Sixty lids a year close a 70 kg robot that works submerged in sewers. With x from the centre line, y back from the front axle and z up from the floor, the chassis rim lies at z 142, x ±70, y −56 to 386, with M4 threads at x ±65 (y −40, 28, 128, 228, 324, 372), 4 mm dowels at (64.5, −22) and (−64.5, 350), and a seal at x ±60.4; cylinders with 35/32 mm glands hang at (13, 122) and (13, 237), each pulling down with 0.8 kN, under a 4.5 mm saddle that lies flush at z 175, y 40 to 287. It also carries M8 lifting studs at (±42, 16) and (±42, 80), a 13 mm oil neck under an M16 x 1.5 plug at (35.5, 298), an M10 x 1 air valve, a camera pod from y 345, and lamps and a level in front.

Nearly every face is a seat for something, so I mill it from solid stainless steel 304, which sewage does not rust and which holds threads that are used often. The oil plug is of the same steel and would gall in it dry, so its thread must be kept coated with anti-seize grease.

The roof is 19 mm thick, 14 mm under the saddle, where the cylinders pull, and 9 mm at the rear. Its shoulders slope at 45 degrees to follow the pipe. Inside, the room is 108 mm wide. That leaves 7 mm of metal between it and the counterbores of the rim screws, and a flat land over the seal.

The gland seats are bored from below in two steps, 35 and 32 mm, so that a ledge traps each gland. The studs stand in slots whose floor lies 7 mm under the deck, which let a lifting claw drop in and slide under the ball. The oil neck passes through a lug left standing in the room.

One dowel goes into a round hole. The other gets a slot 0.04 mm over size that points at the first, so scatter in their distance does no harm.

The model, in CadQuery:

```python
"""Lid."""

import math
import cadquery as cq

Y = cq.Vector(0, 1, 0)
Z = cq.Vector(0, 0, 1)
SIDES = (1, -1)


def polar(radius, angle, about=(0, 0)):
    return about[0] + radius * math.cos(math.radians(angle)), about[1] + radius * math.sin(math.radians(angle))


def bolt_circle(d, count, start=0, about=(0, 0)):
    return [polar(d / 2, start + 360 * k / count, about) for k in range(count)]


def bearing_of(a, b):
    return math.degrees(math.atan2(b[1] - a[1], b[0] - a[0]))


def both_sides(*spots):
    return [(side * a, b) for side in SIDES for a, b in spots]


HALF, FRONT, REAR = 70, -56, 386
DECK_Z = 142
END_WALL = 10
ROOM_R = 9.2
ROOM_FRONT = FRONT + END_WALL
ROOM_REAR = REAR - END_WALL
RIM_SCREW_X = 65
LID_SCREWS = both_sides(*[(RIM_SCREW_X, y) for y in (-40, 28, 128, 228, 324, 372)])
RIM_DOWELS, RIM_DOWEL_DEPTH = [(RIM_SCREW_X - 0.5, -22), (0.5 - RIM_SCREW_X, 350)], 4.5
SLOT_PLAY, SLOT_RUN = 0.04, 1  # the slot for a second dowel is so much wider, and so much longer than wide
WAIST = (289, 313)
WAIST_DEPTH = 2.5
TOP_Z, SHOULDER_Z = 175, 153
NOSE_END, NOSE_SHOULDER_Z, CREST_HALF, CREST_END, CREST_Z = -17, 158, 25.5, -32, 182
LID_ROOM_HALF, CEILING_Z, VALVE_ROOM = 54, 156, (46, 320, 166)
STUDS = both_sides((42, 16), (42, 80))
STUD_Z = 168
CLAW_ROOM = 20
CLAW_RUN = 14
FILL_VALVE = (62, 6, HALF + NOSE_SHOULDER_Z - 5 - 62)
POD_FRONT = 345
POD_LAMP_X = 24.5
POD_MID = (POD_FRONT + REAR) / 2
POD_SCREWS, POD_WAYS, POD_CORD = both_sides((13, POD_MID)), [(x, POD_MID) for x in (-POD_LAMP_X, 0, POD_LAMP_X)], (63, 20, 6)
LAMP_SCREWS = [(34, 170.5), (53, 169), (65.5, 146.5)]
LAMP_WAY, LAMP_WAY_D = (49.5, 152), 7  # the lamp's plug passes it
LEVEL_SCREWS = [(x, 177) for x in (-11, 0, 11)]
PORT = 16
OILER_Y = 298
FILLER = (35.5, OILER_Y)
FILLER_LUG = 20
NECK_D = 13
PLUG_THREAD = (2.5, 9)
RAIL_Y, RAIL_T, RAIL_TABS, RAIL_TAB_Z, RAIL_TAB_T = (40, 287), 4.5, (61, 251), 146, 3.5
RAIL_SEAT_Z = TOP_Z - RAIL_T - 0.5
CYLINDERS = [(13, 122), (13, 237)]
GUIDE_SEAT = (35, 32)
GUIDE_LEDGE_Z = 167.5
CYLINDER_SCREWS = bolt_circle(47, 4, 45)
PITCH = {2.5: 0.45, 3: 0.5, 4: 0.7, 5: 0.8, 6: 1, 8: 1.25, 10: 1.5, 14: 2}
RING_LEAD = 0.7
RING_LEAD_ANGLE = 30
PORT_LEAD = 0.4


def through(d, depth):
    return [("through", d, depth)]


def blind(d, depth):
    return [("blind", d, depth)]


def counterbore(d, depth):
    return [("counterbore", d, depth)]


def flat_bottom(d, depth):
    return [("flat", d, depth)]


def seat(d, depth):
    """Bored H7."""
    return [("seat", d, depth)]


def lead_in(d, width=RING_LEAD):
    return [("lead", d, width)]


def ring_port(d, depth):
    """For an O-ring that lies in a plug's thread relief."""
    return lead_in(d, PORT_LEAD) + counterbore(d, depth)


def ring_seat(d, depth):
    """Bored H7, with a lead-in that squeezes an O-ring without shaving it."""
    return lead_in(d) + seat(d, depth)


def tapped(d, depth, pitch=None, open_end=False):
    pitch = pitch or PITCH[d]
    return [("tap", d, depth)] + ([] if open_end else blind(round(d - pitch + 0.01, 1), depth + 2 * pitch))


def reamed(d, depth):
    return [("ream", d, depth)] + blind(round(d - 0.2, 1), depth + 0.8)


def at_y(y, spots):
    return [(x, y, z) for x, z in spots]


def at_z(z, spots):
    return [(x, y, z) for x, y in spots]


def shifted(spots, by):
    return [(a + by[0], b + by[1]) for a, b in spots]


def drill(points, way, *steps, above=0):
    """Stepped holes that enter at the points, from the side that way points to."""
    rim, level = [(0, above)], above
    for kind, d, depth in sum(steps, []):
        r = d / 2
        if kind == "lead":
            rim.append((r + depth, level))
            level -= depth / math.tan(math.radians(RING_LEAD_ANGLE))
            rim.append((r, level))
            continue
        if rim[-1] != (r, level):
            rim.append((r, level))
        rim.append((r, -depth))
        level = -depth
        if kind == "blind":
            level -= 0.3 * d
    rim.append((0, level))
    hole = cq.Workplane("XZ").polyline(rim).close().revolve(360, (0, 0), (0, 1)).val()
    return cq.Workplane().newObject([hole.moved(cq.Location(cq.Plane(p, normal=way))) for p in points])


def block(xs, ys, zs):
    return cq.Workplane("XY", origin=(sum(xs) / 2, sum(ys) / 2, sum(zs) / 2)).box(
        *[abs(b - a) for a, b in (xs, ys, zs)]
    )


def pocket(xs, ys, zs, r):
    return block(xs, ys, zs).edges("|Z").fillet(r)


def along_y(section, ys):
    return cq.Workplane("XZ", origin=(0, ys[0], 0)).polyline(section).close().extrude(ys[0] - ys[1])


def mirrored(half):
    return half + [(-a, b) for a, b in half[::-1]]


def cord_groove(x, y, z, size):
    """For a 2 mm cord round a rounded rectangle, sunk into the plane."""
    w, h, r = size
    outer, inner = [
        cq.Workplane("XY", origin=(x, y, z)).rect(w + 2 * d, h + 2 * d).extrude(-1.55).edges("|Z").fillet(r + d)
        for d in (1.3, -1.3)
    ]
    return outer.cut(inner)


def dowel_slot(dowels, z, d, depth):
    """For the second of two dowels. It points at the first, so that it clocks the piece however their distance scatters."""
    first, second = dowels
    width = d + SLOT_PLAY
    return (
        cq.Workplane("XY", origin=(0, 0, z))
        .pushPoints([second])
        .slot2D(SLOT_RUN + width, width, bearing_of(second, first))
        .extrude(depth)
    )


def claw_slots(studs, floor):
    return (
        cq.Workplane("XY", origin=(0, 0, floor))
        .pushPoints(shifted(studs, (0, -CLAW_RUN / 2)))
        .slot2D(CLAW_RUN + CLAW_ROOM, CLAW_ROOM, 90)
        .extrude(TOP_Z - floor)
    )


def roof(shoulder, top):
    """The section of the lid: upright sides, and shoulders at 45 degrees."""
    return mirrored([(HALF, DECK_Z), (HALF, shoulder), (HALF - (top - shoulder), top)])


SLOPE = cq.Vector(1, 0, 1).normalized()
RAIL_INSIDE_X = HALF - RAIL_T * math.sqrt(2)

ledge, seat_x = SHOULDER_Z - 2, RAIL_INSIDE_X + 1.2

# a lug stands out into the room, and takes the oiler's filler neck
lug = (
    cq.Workplane("XY", origin=(0, 0, DECK_Z))
    .pushPoints([(LID_ROOM_HALF, OILER_Y)])
    .slot2D(2 * (LID_ROOM_HALF - FILLER[0]) + FILLER_LUG, FILLER_LUG)
    .extrude(CEILING_Z - DECK_Z)
)
room = (
    pocket((-LID_ROOM_HALF, LID_ROOM_HALF), (ROOM_FRONT, ROOM_REAR), (DECK_Z, CEILING_Z), ROOM_R)
    .cut(lug)
    .edges(
        cq.selectors.BoxSelector(
            (LID_ROOM_HALF - 1, OILER_Y - FILLER_LUG, DECK_Z - 1),
            (LID_ROOM_HALF + 1, OILER_Y + FILLER_LUG, CEILING_Z + 1),
        )
    )
    .fillet(8.2)
)

rail_section = mirrored([(HALF, DECK_Z), (HALF, ledge - (HALF - seat_x)), (seat_x - (RAIL_SEAT_Z - ledge), RAIL_SEAT_Z)])
part = (
    along_y(roof(NOSE_SHOULDER_Z, TOP_Z), (FRONT, NOSE_END))
    .union(along_y(roof(SHOULDER_Z, TOP_Z), (NOSE_END, RAIL_Y[0] - 1)))
    .union(along_y(rail_section, (RAIL_Y[0] - 1, WAIST[1])))
    .union(block((-HALF, HALF), (RAIL_TABS[0] + 9, RAIL_TABS[1] - 9), (DECK_Z, ledge)))
    .union(along_y(roof(SHOULDER_Z, TOP_Z), (WAIST[1], REAR)))
    .union(block((-CREST_HALF, CREST_HALF), (FRONT, CREST_END), (TOP_Z, CREST_Z)))
)
for side in SIDES:
    for ys in ((RAIL_Y[0] - 1, RAIL_TABS[0] + 9), (RAIL_TABS[1] - 9, WAIST[1])):
        part = part.cut(pocket((side * (HALF - RAIL_TAB_T - 0.5), side * (HALF + 5)), ys, (RAIL_TAB_Z - 0.5, ledge), 4.2))
    part = (
        part.cut(pocket((side * (HALF - WAIST_DEPTH), side * (HALF + 5)), WAIST, (DECK_Z, ledge), 2.2))
        .cut(drill(at_y(FRONT, [(side * x, z) for x, z in LAMP_SCREWS]), -Y, tapped(3, 7.5)))
        .cut(drill([(side * LAMP_WAY[0], FRONT, LAMP_WAY[1])], -Y, through(LAMP_WAY_D, 20)))
    )
part = (
    part.cut(room)
    .cut(pocket((-VALVE_ROOM[0], VALVE_ROOM[0]), (VALVE_ROOM[1], ROOM_REAR), (CEILING_Z, VALVE_ROOM[2]), ROOM_R))
    .cut(drill(at_y(FRONT, LEVEL_SCREWS), -Y, tapped(3, 7.5)))
    .cut(drill(at_z(DECK_Z + 4.5, LID_SCREWS), Z, counterbore(7.6, 0), through(4.5, 4.5), above=TOP_Z - DECK_Z - 4.5))
    .cut(drill(at_z(DECK_Z, RIM_DOWELS[:1]), -Z, reamed(4, RIM_DOWEL_DEPTH)))
    .cut(dowel_slot(RIM_DOWELS, DECK_Z, 4, RIM_DOWEL_DEPTH))
    .cut(claw_slots(STUDS, STUD_Z))
    .cut(drill(at_z(STUD_Z, STUDS), Z, ring_port(8.6, 2.3), tapped(8, STUD_Z - CEILING_Z, open_end=True)))
    .cut(
        drill(
            at_z(CEILING_Z, CYLINDERS),
            -Z,
            ring_seat(GUIDE_SEAT[0], GUIDE_LEDGE_Z - CEILING_Z),
            seat(GUIDE_SEAT[1], RAIL_SEAT_Z - CEILING_Z),
        )
    )
    .cut(drill(at_z(CEILING_Z, [s for c in CYLINDERS for s in shifted(CYLINDER_SCREWS, c)]), -Z, tapped(4, 9.2)))
    .cut(
        drill(
            at_z(RAIL_SEAT_Z, [FILLER]),
            Z,
            ring_port(PORT + 0.2, 2.4),
            tapped(PORT, PLUG_THREAD[1] + 2, 1.5, True),
            flat_bottom(14.5, PLUG_THREAD[1] + 5.5),
            ring_seat(NECK_D, RAIL_SEAT_Z - DECK_Z),
        )
    )
    .cut(drill([FILL_VALVE], SLOPE, tapped(10, 9, 1, True), through(9, 19)))
    .cut(cord_groove(0, POD_MID, TOP_Z, POD_CORD))
    .cut(drill(at_z(TOP_Z, POD_SCREWS), Z, through(4.5, TOP_Z - VALVE_ROOM[2])))
    .cut(drill(at_z(TOP_Z, POD_WAYS), Z, through(8, TOP_Z - VALVE_ROOM[2])))
)

result = part
```
